The removable lid of a vacuum valve seats on this ring, at the top of a 306 mm stainless shell. From the lid's seating face, measured downwards, the shell ends at 17 mm. The lid is 356 mm across and held by twelve M10 bolts on 326 mm, which reach 15.5 mm below the face. Under the lid hangs a plate with a rim 307.8 mm across and 5 mm thick and a body of 284 mm below that; the ring must centre the rim and let the body through. A 292 x 4 mm O-ring seals against the rim's underside. The lid is pushed up with at most 13 kN. Inside is high vacuum, baked at 100 °C; 120 are needed yearly.

Lid and seal must not fight over the same height. The lid seats on the face, and a 308 mm recess 5.2 mm deep centres the rim while leaving 0.2 mm under it. That gap also vents the groove.

The groove is 5.2 mm wide and its floor lies 8 mm below the face, 3 mm below the rim. The 4 mm cord is squeezed 25%, whatever the bolt torque.

The 286 mm bore gives the plate's body 1 mm all round. On the underside, a 306.6 mm socket 3 mm deep locates the shell for welding.

I turn the ring from 304 plate, 356 mm across and 20 mm thick. The M10 threads lie outside the seal, so they can run right through. Each bolt carries 13 / 12 = 1.1 kN, or 19 MPa. Face, recess and groove are finished after welding.

The part in build123d (millimetres):

```python
"""Top flange. z = 0 is its underside and z points up; the lid's seating face is at z = 20."""

from build123d import *

EDGE = 0.5
TUBE_PLAY = 0.6
SHELL_D = 306
SOCKET = 3  # depth of the weld sockets
TOP_D = 356
TOP_T = 20
TOP_BORE = 286
TOP_RECESS_D = 308
TOP_RECESS = 5.2
PLATE_RIM_T = 5
BONNET_BOLTS = 12
BONNET_PCD = 326
TOP_SEAL = 292
TOP_GROOVE = 3
TOP_GROOVE_W = 5.2
M10 = 10
TOP_GROOVE_D, TOP_GROOVE_Z = TOP_SEAL + 2 * TOP_GROOVE_W, TOP_T - PLATE_RIM_T - TOP_GROOVE
TOP_GLAND = [(TOP_SEAL, TOP_T), (TOP_SEAL, TOP_GROOVE_Z), (TOP_GROOVE_D, TOP_GROOVE_Z), (TOP_GROOVE_D, TOP_T)]
CUT = Mode.SUBTRACT


def turned(section, mode=Mode.ADD):
    """Revolves a half section of (diameter, z) about the Z axis."""
    with BuildSketch(Plane.XZ) as half:
        Polygon(*[(d / 2, z) for d, z in section], align=None)
    revolve(half.sketch, Axis.Z, mode=mode)


def ring(outside, bore, z, height, mode=Mode.ADD):
    """A ring, or with no bore a disc, from z upward."""
    turned([(bore, z), (outside, z), (outside, z + height), (bore, z + height)], mode)


def rims(piece, *places):
    """The circular edges at the given (diameter, z)."""
    return [edge for edge in piece.edges().filter_by(GeomType.CIRCLE) for d, z in places
            if abs(edge.radius - d / 2) < 0.01 and (edge.arc_center - Vector(0, 0, z)).length < 0.01]


# The lid seats on its face; the plate under the lid stays clear of the recess's floor, which vents the gland
with BuildPart() as flange:
    ring(TOP_D, TOP_BORE, 0, TOP_T)
    ring(SHELL_D + TUBE_PLAY, 0, 0, SOCKET, CUT)
    ring(TOP_RECESS_D, 0, TOP_T - TOP_RECESS, TOP_RECESS, CUT)
    turned(TOP_GLAND, CUT)
    chamfer(rims(flange, (TOP_D, 0), (TOP_D, TOP_T), (TOP_RECESS_D, TOP_T)), EDGE)
    with PolarLocations(BONNET_PCD / 2, BONNET_BOLTS):
        Hole(M10 / 2)

result = flange.part
```
